Each chain sheave of a lift mast hangs between two of these supports under a flat steel head plate. The sheave is 88 mm wide and turns on a 25 mm pin whose axis lies 77 mm below the plate; the chain runs 20 mm from one support and pulls the sheave down with 27 kN, so the nearer support takes 20 kN. The pin's head must be kept from turning by an M6 screw 20 mm above the pin's axis. The mast is painted and works in dusty halls, and 240 pieces are needed a year.

A hanging plate loaded in its own plane suits 12 mm S355. It is laser-cut with its pin hole left at 24 mm, its screw hole is tapped M6, and then it is welded on along its top edge, with a bar through both supports of the pair. Only after that are the pair's pin holes bored in line and reamed to 25 mm: welding would pull holes reamed earlier out of line, and the pin would not pass.

The plate widens from 68 mm at the foot to 100 mm at the top, which lengthens the weld. Across the pin hole 53 mm of width remain, so 20 kN gives 32 MPa there. The pin presses on its hole with 20,000 / (25 x 12) = 67 MPa. Below the hole 21.5 mm of metal are left, and the lower corners are rounded.

Only the support under the pin's head needs the M6 thread. All four get it, so there is one piece to cut and none can be welded in the wrong place.

The part in CadQuery (millimetres):

```python
"""Sheave lug, drawn lying flat: the origin is on the pin's axis, and +Y points up to the head plate."""

import cadquery as cq

PIN_D = 25
WALL = 12
SHEAVE_R = 61
SHEAVE_PIN_LOCK = 20
SHEAVE_DROP = SHEAVE_R + 16  # what lies this far over a sheave keeps chain and hoses in their grooves


lug = (
    cq.Workplane("XY")
    .polyline([(-34, -34), (34, -34), (50, SHEAVE_DROP), (-50, SHEAVE_DROP)])
    .close()
    .extrude(WALL)
    .edges("|Z")
    .edges("<Y")
    .fillet(33)
    .faces(">Z")
    .workplane(origin=(0, 0, 0))
    .hole(PIN_D)
    .pushPoints([(0, SHEAVE_PIN_LOCK)])
    .hole(6)  # for the pin's screw
)

result = lug
```
